- Closes the gearbox of a 5.5 kN linear actuator and seats its thrust bearing; 20,000 a year.
- Datum: screw axis at x = y = 0; z runs toward the rod.
- Upper housing, z = 62: sides at y ±39.2, nose at x -37.2, round end about (74.5, 0); gasket between. M4 screws at (-23.5, ±31.5), (20, ±34), (92, ±29.1); 4 mm dowels at (36, -34), (56, 34).
- Thrust bearing: 35 mm, z 45.5 to 61.4.
- Needle bearings, 10 x 8 mm: from z 44.3 at (52.05, -9.55) and (38.04, 12.36).
- Gears that turn inside: 40.3 mm across at (38.0, 12.4), from z 59.2 up; 37.8 mm across at (52.0, -9.6), from z 53.0 up; 14.2 mm across at (74.5, 0), from z 53.4 up; 66.5 mm across on the screw axis, from z 66.4 up, with a 23.5 mm hub that reaches down to the thrust bearing at z 61.4.
- Rear clevis: 58 mm flange on z = 44, M5 screws at (±12, ±20.5); it must not turn.
- Hand key enters at (74.5, 0), behind an M10 x 1 plug.
- Thrust: 8 kN peak both ways; the pull reaches the clevis through this part.
- Wash-down, -25 to +65 °C.

The part is a thin box with many seats and threads, so I die-cast it in zinc and machine only the split face, seats and threads. Walls are 3 mm and the floor 2.5 mm, with 1° of draft outside and 1.5° inside.

The pull lands on a lip 3.6 mm thick above the bearing: 8,000 / (π x 35 x 3.6) = 20 MPa in shear. Three ribs brace the bearing's boss. The neighbouring gear cuts into that boss, so I hollow it there and keep about 1.6 mm of wall.

The needle bearings reach almost to the rear face, so a raised pad, 4 mm proud, gives them a closed floor. The pad's 12 mm tongue also keeps the clevis from turning. The M5 threads are 12.8 mm deep, over two and a half diameters, because zinc is softer than the screws. The M4 heads sit in notches open to the side.

The model, in build123d:

```python
"""Lower housing."""

import functools
import math
from build123d import *

def polar(r, angle, about=(0, 0)):
    return (about[0] + r * math.cos(math.radians(angle)), about[1] + r * math.sin(math.radians(angle)))


def slope(angle):
    return math.tan(math.radians(angle))


def both_sides(*points):
    return [(x, side * y) for x, y in points for side in (-1, 1)]


CASE_R, MOTOR_X, NOSE_X, NOSE_R, CORNER_R = 39.5, 74.5, -37.5, 96, 8
MOTOR_AT = (MOTOR_X, 0)
PAD_Z = 40
BASE_Z = 44
BEVEL_Z = 49
SPLIT_Z = 62
ROOF_Z = 77.5
DRAFT, CORE_DRAFT, PIN_DRAFT = 1, 1.5, 2.5  # outer walls, inner walls, bosses and cored holes
WALL, FLOOR, ROOT_R = 3, 2.5, 0.5  # ROOT_R: in the castings' inside corners
CASE_SCREWS = [((-23.5, 31.5), 135), ((20, 34), 90), (polar(34, 59, MOTOR_AT), 59)]  # place, and the way out to the wall
CASE_SCREWS = [((x, side * y), side * way) for (x, y), way in CASE_SCREWS for side in (-1, 1)]
HEAD_SEAT_Z, HEAD_NOTCH_R = 49.5, 4.5
PAD_R, PAD_TAPER, PLUG_PAD_D, TONGUE_X, TONGUE_W = 8, 22, 24, 24, 12
SPLIT_INSET = (ROOF_Z - SPLIT_Z) * slope(DRAFT)
FLANGE_D = 58
STAGE_1, STAGE_2, STAGE_3 = (0.8, 15, 46, 0.4), (1, 13, 39, 0.35), (1.25, 12, 52, 0.4)
STAGES = (STAGE_1, STAGE_2, STAGE_3)
CENTRES_1, CENTRES_2, CENTRES_3 = (m * (pinion + wheel) / 2 for m, pinion, wheel, _ in STAGES)
SECOND_AT = polar(CENTRES_3, 18)


def bearing_of(a, b):
    return math.degrees(math.atan2(b[1] - a[1], b[0] - a[0]))


SPAN = math.dist(SECOND_AT, MOTOR_AT)
FIRST_AT = polar(CENTRES_2, bearing_of(SECOND_AT, MOTOR_AT) - math.degrees(math.acos((CENTRES_2**2 + SPAN**2 - CENTRES_1**2) / (2 * CENTRES_2 * SPAN))), SECOND_AT)
BUSH_D, BUSH_OD, BUSH_L, BUSH_SUNK = 6, 10, 8, 0.2  # needle bearings HK0608, pressed in below their faces
BUSH_SEAT_D = BUSH_OD - 0.02  # 10 R7: a drawn cup takes its size from its seat
BUSH_BOSS_D = 15
BUSH_SEAT, LOW_BUSH_TOP = BUSH_L + BUSH_SUNK, 52.5
LOW_BUSH_Z = LOW_BUSH_TOP - BUSH_SEAT
WHEEL_2_Z = 59.2
BEARING_OD = 35
BEARING_W = 15.9
BEARING_Z = 45.5
BEARING_TOP = BEARING_Z + BEARING_W
LIP_Z, LIP_HOLE, BEARING_BOSS_D = 65, 29, 41
WHEEL_2_ROOM_D, WHEEL_2_ROOM_Z = 41.7, WHEEL_2_Z - 0.8  # the bearing's boss is hollowed for the second wheel
PITCH = {3: 0.5, 4: 0.7, 5: 0.8, 8: 1.25}  # ISO metric coarse
CLEAR = {3: 3.4, 4: 4.5, 5: 5.5}
DRILL_POINT = 0.3
LUG_R = 5
LOW_LUG_R = 6
INSIDE_R = 1.2
DOWELS = [((36, -34), -90), ((56, 34), 90)]
DOWEL_D = 4
DOWEL_HOLE = 5.5
DOWEL_CORE_D, DOWEL_CORE_L = 3.4, 13.5
CLEVIS_THREAD = 12.8
CLEVIS_SCREWS = both_sides((-12, 20.5), (12, 20.5))
CLEVIS_LUG_Z = 61.5
PLUG_D = 10
PLUG_HEAD_T = 3
PLUG_SEAL_T = 1
PLUG_SEAT_Z, PLUG_RECESS_D, PLUG_BOSS_D, PLUG_BOSS_Z = PAD_Z + PLUG_HEAD_T + PLUG_SEAL_T, 15, 16, 52
UP = (Align.CENTER, Align.CENTER, Align.MIN)
CUT = Mode.SUBTRACT


def post(places, d, z0, z1, angle=0, mode=Mode.ADD):
    """Round bosses or holes of diameter d at z0, which narrow by the draft angle toward z1."""
    end = d - 2 * abs(z1 - z0) * slope(angle)
    low, high = (d, end) if z1 > z0 else (end, d)
    with Locations(*[(x, y, min(z0, z1)) for x, y in places]):
        if angle:
            Cone(low / 2, high / 2, abs(z1 - z0), align=UP, mode=mode)
        else:
            Cylinder(d / 2, abs(z1 - z0), align=UP, mode=mode)


def prism(outline, z0, z1, angle=0, mode=Mode.ADD):
    """Extrudes an outline from z0 to z1; its walls lean in by the draft angle on the way."""
    way = (0, 0, 1 if z1 > z0 else -1)
    blocks = []
    for face in outline.faces():
        with BuildPart(mode=Mode.PRIVATE) as block:
            extrude(face.moved(Location((0, 0, z0))), abs(z1 - z0), dir=way)
            if angle:
                draft([f for f in block.faces() if abs(f.normal_at().Z) < 0.5], Plane((0, 0, z0), z_dir=way), angle)
        blocks.append(block.part)
    add(blocks, mode=mode)


def lead_in(places, d, z, way, size=0.5):
    """Chamfers the mouth at z of holes that run up (way 1) or down (way -1) from there."""
    post(places, d + 2 * size, z, z + way * size, 45, CUT)


def drilled(places, d, z, way, depth):
    """Holes of full diameter to a depth, with the drill's point beyond."""
    post(places, d, z, z + way * depth, mode=CUT)
    with Locations(*[Location((x, y, z + way * depth), (0 if way > 0 else 180, 0, 0)) for x, y in places]):
        Cone(d / 2, 0, DRILL_POINT * d, align=UP, mode=CUT)


def tapped(places, size, z, way, depth):
    """Blind metric threads, drilled two pitches deeper."""
    post(places, size, z, z + way * depth, mode=CUT)
    drilled(places, size - PITCH[size], z, way, depth + 2 * PITCH[size])


def edges_at(part, z):
    return part.edges().filter_by(lambda e: abs(e.bounding_box().min.Z - z) < 0.01 and abs(e.bounding_box().max.Z - z) < 0.01)


def round_roots(part, *levels, r=ROOT_R):
    """Rounds the inside corners that lie at these levels."""
    def hollow(edge):
        across = (edge % 0.5).cross(Vector(0, 0, 0.1))
        return sum(part.is_inside(edge @ 0.5 + across * side + Vector(0, 0, up)) for side in (-1, 1) for up in (-0.05, 0.05)) == 3

    fillet([e for z in levels for e in edges_at(part, z) if hollow(e)], r)


ORIGIN = [(0, 0)]


def case_outline(inset=0):
    """The gearbox in plan: a crowned nose, straight sides and a round end about the motor."""
    r = CASE_R - inset
    with BuildSketch() as plan:
        with Locations((MOTOR_X, 0)):
            Rectangle(2 * NOSE_R, 2 * r, align=(Align.MAX, Align.CENTER))
        with Locations((NOSE_X + NOSE_R, 0)):
            Circle(NOSE_R - inset, mode=Mode.INTERSECT)
        fillet(plan.vertices().filter_by(lambda v: v.X < 0 and abs(v.Y) > 1), CORNER_R - inset)
        with Locations(MOTOR_AT):
            Circle(r)
    return plan.sketch


def lugs(places, r, reach=12):
    """Round-ended lugs or notches, each open toward its wall."""
    with BuildSketch() as plan:
        for at, way in places:
            with Locations(polar(reach / 2, way, at)):
                SlotCenterToCenter(reach, 2 * r, rotation=way)
    return plan.sketch


def pad_outline(grow=0):
    """The raised pad under the two gear shafts."""
    with BuildSketch() as plan:
        Polygon((TONGUE_X + PAD_R, -SECOND_AT[1]), FIRST_AT, SECOND_AT, (TONGUE_X + PAD_R, SECOND_AT[1]), align=None)
        offset(amount=PAD_R + grow)
    return plan.sketch


def pad_pocket():
    with BuildSketch() as plan:
        add(pad_outline(-3.6))
        Circle(FLANGE_D / 2 + 3.6, mode=CUT)
    return plan.sketch


def tongue_outline(grow=0):
    """The pad's tongue, which clocks the rear clevis."""
    with BuildSketch() as plan:
        with Locations((TONGUE_X - grow, 0)):
            RectangleRounded(10, TONGUE_W + 2 * grow, 1, align=(Align.MIN, Align.CENTER))
    return plan.sketch


def grown(outline, amount):
    with BuildSketch() as plan:
        add(outline)
        offset(amount=amount, mode=Mode.REPLACE)
    return plan.sketch


def softened(outline, r=INSIDE_R):
    """A room's outline with its corners rounded for the die."""
    return grown(grown(outline, -r), r)


def gear_room(lug_r=LUG_R):
    """The gearbox's inside at the split, round the lugs of its screws and dowels"""
    with BuildSketch() as plan:
        add(case_outline(SPLIT_INSET + WALL))
        add(lugs(CASE_SCREWS, lug_r), mode=CUT)
        add(lugs(DOWELS, LUG_R), mode=CUT)
    return softened(plan.sketch)


CASE_SCREW_AT = [at for at, _ in CASE_SCREWS]
DOWEL_AT = [at for at, _ in DOWELS]


@functools.cache
def lower_casting():
    """The lower housing without its seats and tapped holes."""
    floor_z = BASE_Z + FLOOR
    with BuildPart() as pad:
        prism(pad_outline(), BASE_Z, PAD_Z, PAD_TAPER)
        post(ORIGIN, FLANGE_D + 0.8, BASE_Z, PAD_Z, -PIN_DRAFT, CUT)
        prism(tongue_outline(), BASE_Z, PAD_Z, PIN_DRAFT)
    with BuildPart() as inside:
        prism(gear_room(LOW_LUG_R), SPLIT_Z, floor_z, CORE_DRAFT)
        with BuildPart(mode=Mode.INTERSECT):
            prism(case_outline(WALL + 0.3), BEVEL_Z + 1.5, floor_z, 40)
            prism(case_outline(), BEVEL_Z + 1.5, SPLIT_Z)
        prism(pad_pocket(), floor_z, PAD_Z + FLOOR, 10)
        post(ORIGIN, BEARING_BOSS_D, LIP_Z, PAD_Z, -CORE_DRAFT, CUT)
        post(CLEVIS_SCREWS, 2 * LUG_R, CLEVIS_LUG_Z, PAD_Z, -CORE_DRAFT, CUT)
        post([FIRST_AT, SECOND_AT], BUSH_BOSS_D, LOW_BUSH_TOP, PAD_Z, -PIN_DRAFT, CUT)
        post([MOTOR_AT], PLUG_BOSS_D, PLUG_BOSS_Z, floor_z, -10, CUT)
        prism(lugs([(polar(BEARING_OD / 2, way), way) for way in (90, 180, 270)], 1, 24), 56, PAD_Z, -CORE_DRAFT, CUT)  # ribs
    with BuildPart() as case:
        prism(case_outline(SPLIT_INSET), SPLIT_Z, BEVEL_Z, DRAFT)
        prism(case_outline((ROOF_Z - BEVEL_Z) * slope(DRAFT)), BEVEL_Z, BASE_Z, 43)
        add(pad.part)
        post([MOTOR_AT], PLUG_PAD_D, BASE_Z, PAD_Z, PAD_TAPER)
        prism(lugs(CASE_SCREWS, HEAD_NOTCH_R - 0.3), HEAD_SEAT_Z, PAD_Z, -PIN_DRAFT, CUT)
        add(inside.part, mode=CUT)
        round_roots(case.part, floor_z, HEAD_SEAT_Z)
        post(ORIGIN, BEARING_BOSS_D, LIP_Z, SPLIT_Z, -CORE_DRAFT)
        with BuildPart(mode=CUT):
            post([SECOND_AT], WHEEL_2_ROOM_D, WHEEL_2_ROOM_Z, LIP_Z, -CORE_DRAFT)
            post(ORIGIN, BEARING_BOSS_D + 2, WHEEL_2_ROOM_Z, LIP_Z, mode=Mode.INTERSECT)
        post(ORIGIN, LIP_HOLE, LIP_Z, BASE_Z, -PIN_DRAFT, CUT)
        post(CASE_SCREW_AT, CLEAR[4], SPLIT_Z, HEAD_SEAT_Z, -CORE_DRAFT, CUT)
        post(DOWEL_AT, DOWEL_CORE_D, SPLIT_Z, SPLIT_Z - DOWEL_CORE_L, CORE_DRAFT, CUT)
        post([FIRST_AT, SECOND_AT], BUSH_D + 1, LOW_BUSH_TOP, PAD_Z + FLOOR, PIN_DRAFT, CUT)
        post([MOTOR_AT], PLUG_RECESS_D, PLUG_SEAT_Z, PAD_Z, -PIN_DRAFT, CUT)
    return case.part


with BuildPart() as case:
    add(lower_casting())
    post(ORIGIN, BEARING_OD, BASE_Z, BEARING_TOP, mode=CUT)  # H7 for the 3202 bearing
    lead_in(ORIGIN, BEARING_OD, BASE_Z, 1, 0.3)
    post([FIRST_AT, SECOND_AT], BUSH_SEAT_D, LOW_BUSH_Z, LOW_BUSH_TOP, mode=CUT)
    lead_in([FIRST_AT, SECOND_AT], BUSH_SEAT_D, LOW_BUSH_TOP, -1, 0.3)
    drilled(DOWEL_AT, DOWEL_D, SPLIT_Z, -1, DOWEL_HOLE)
    lead_in(DOWEL_AT, DOWEL_D, SPLIT_Z, -1, 0.3)
    tapped(CLEVIS_SCREWS, 5, BASE_Z, 1, CLEVIS_THREAD)
    post([MOTOR_AT], PLUG_D, PLUG_SEAT_Z, PLUG_BOSS_Z, mode=CUT)  # M10 x 1 for the manual drive's plug

result = case.part
```
